The turning floor of a robot arm's base hangs on the outer race of a ball bearing. This part grips the race from below and pulls it up against the floor. Datum: the bearing's lower face, on its axis.

- Outer race: 42 mm outside, 7 mm high. Only the outermost 1 mm of its face may be touched; shields lie inside that, 0.3 mm deeper than the face.
- Floor: flat, on top of the race, with four 3.4 mm holes on a 48 mm circle.
- The race must be held central to those holes.
- Inside, a fixed hub 33 mm in diameter stands still while this part turns.
- Below, a fixed housing begins at 6.5 mm under the datum. Screw heads 3 mm high must also pass over it.
- The arm tilts the floor with 2 N m.
- The four M3 screws are tightened to 0.25 N m.
- It can be seen, so it should match black parts. 500 a year.

The race needs a true round seat, so the ring is turned from aluminium 6061-T6. A recess of 42 mm, bored to H7 and 1.5 mm deep, centres the race. The rest of the race's height stays free, so the screws clamp race against floor.

Under the race the ring is 2 mm thick. With 3 mm screw heads that leaves 1.5 mm over the fixed housing. The 38 mm through bore clears the still hub by 2.5 mm, and the bearing rests on its outer rim, as the shields lie deeper.

Four 3.4 mm holes match the floor. An outside diameter of 54 mm leaves 1.3 mm of metal outside them, as much as lies between them and the seat. Between the holes the ring has four flats, 47 mm across. The 2 N m of tilt comes to about 42 N across the screw circle, little beside the 420 N or so with which each screw clamps at 0.25 N m.

It is anodised black, with the seat masked so that its fit stays as bored.

The part in OpenSCAD (millimetres):

```openscad
// Clamp ring. z = 0 is its underside; the bearing's lower face, the brief's datum, lies at z = 2.

$fn = 192;

T = 2;
M3 = 3.4;
EDGE = 0.3;  // chamfer on turned pieces, and lead-in of seats
TURNTABLE = [30, 42, 7];  // bearing 6806
FLOOR_HOLE = 38;
CLAMP_D = 54;
CLAMP_FLATS = 47;
CLAMP_PCD = 48;
CLAMP_SEAT = 1.5;  // depth of the outer race in its ring

eps = 0.01;

module clamp_ring_blank() {
    r = CLAMP_D / 2;
    top = T + CLAMP_SEAT;
    seat = TURNTABLE[1] / 2;  // H7, for bearing 6806
    rotate_extrude()
        polygon([
            [FLOOR_HOLE / 2, 0],
            [r - EDGE, 0],
            [r, EDGE],
            [r, top - EDGE],
            [r - EDGE, top],
            [seat + EDGE, top],
            [seat, top - EDGE],
            [seat, T],
            [FLOOR_HOLE / 2, T]
        ]);
}

module clamp_outline() {
    difference() {
        square(CLAMP_FLATS, center = true);
        for (k = [0 : 3])
            rotate(45 + k * 90)
                translate([CLAMP_PCD / 2, 0])
                    circle(d = M3);
    }
}

intersection() {
    clamp_ring_blank();
    translate([0, 0, -eps])
        linear_extrude(T + CLAMP_SEAT + 2 * eps)
            clamp_outline();
}
```
